A light curtain must let drums through but stop people. Two sensors in a row tell the controller that a drum is passing, and in which direction. Design the arm that holds them on a fence post: three a cell, 60 a year.

Datum: midway between two M6 threads in the post's face, one 20 above it and one 20 below it.

- The drum travels square to that face, at 0.15 m/s. The sensors should respond about 1 s apart.
- Both sensors are M18 × 1 barrels of 70 g, each with one jam nut. They look sideways, parallel to the post's face, into the lane.
- The sensors' seat is 25 from the datum toward the lane. The first sensor is 70 out from the post's face.
- Some posts are only 40 wide.

Passers-by will brush against the arm; allow 50 N at its tip. It must not swing out of aim.

At 0.15 m/s, one second is 150 mm, so the sensors sit 70 and 220 mm from the post. An angle folded once from 3 mm S235 carries both: a short foot on the post and a leg 245 mm long.

The foot has two 6.6 mm holes, 40 mm apart one above the other, so the arm cannot turn about a screw. They lie on the post's centre line, which suits narrow posts as well.

The sensor holes are tapped M18 × 1. Each barrel screws through the sheet to set its depth, and its single nut locks it.

The arm is 70 mm wide, which leaves 26 mm of sheet on each side of an 18 mm hole. A 50 N push at the tip gives 50 × 242 / 105 = 115 N/mm² at the fold, about half of what S235 yields at, so the arm springs back into aim. It is laser-cut, deburred, folded, tapped and, with both M18 threads plugged, powder coated yellow, so that people see it.

Square corners at the tip could cut someone who brushes past, so both are rounded to 10 mm, and all edges are deburred.

CAD program (FreeCAD, mm):

```python
"""Muting arm. Origin between its screws, on the post's face; z points out from the post, y runs along its height. Two M18 sensors look along +x."""

import math

import FreeCAD as App
import Part
from FreeCAD import Vector

X = Vector(1, 0, 0)
Z = Vector(0, 0, 1)
SIDES = (-1, 1)
CLEAR = {5: 5.5, 6: 6.6, 8: 9, 10: 11, 12: 13.5, 14: 15.5, 16: 17.5}
FOLD = 3
EYE_BACK = 25
MUTING_SCREWS = 20
MUTING_AT = (70, 220)
MUTING_W = 70


def rounds(d, starts, way, length):
    """A cylinder from each start along way."""
    return [Part.makeCylinder(d / 2, length, Vector(*start), way) for start in starts]


def folded(start, corner, top, t, length):
    """Sheet folded up from z = 0 at x = corner, its thickness inside the fold, centred on the XZ plane. The inner radius is 1.5 t."""
    inner = 1.5 * t
    outer = inner + t
    y = -length / 2
    cx, cz = corner - outer, outer  # centre of the bend

    def bend(r):
        k = r * math.sqrt(0.5)
        return Part.Arc(Vector(cx, y, cz - r), Vector(cx + k, y, cz - k), Vector(cx + r, y, cz)).toShape()

    foot = Part.makePolygon([Vector(cx, y, t), Vector(start, y, t), Vector(start, y, 0), Vector(cx, y, 0)])
    upright = Part.makePolygon([
        Vector(corner, y, cz),
        Vector(corner, y, top),
        Vector(corner - t, y, top),
        Vector(corner - t, y, cz),
    ])
    profile = Part.Wire(foot.Edges + [bend(outer)] + upright.Edges + [bend(inner)])
    return Part.Face(profile).extrude(Vector(0, length, 0))


def arm_screws(z):
    return [(0, s * MUTING_SCREWS, z) for s in SIDES]


tip = MUTING_AT[1] + 25
part = folded(-12, EYE_BACK + FOLD, tip, FOLD, MUTING_W)
corners = [
    e for e in part.Edges
    if abs(e.CenterOfMass.z - tip) < 0.01 and abs(abs(e.CenterOfMass.y) - MUTING_W / 2) < 0.01
]
part = part.makeFillet(10, corners)  # people brush against the tip; all edges are deburred too
part = part.cut(rounds(CLEAR[6], arm_screws(0), Z, FOLD))
part = part.cut(rounds(18, [(EYE_BACK, 0, z) for z in MUTING_AT], X, FOLD))

result = part
Part.show(result)
```
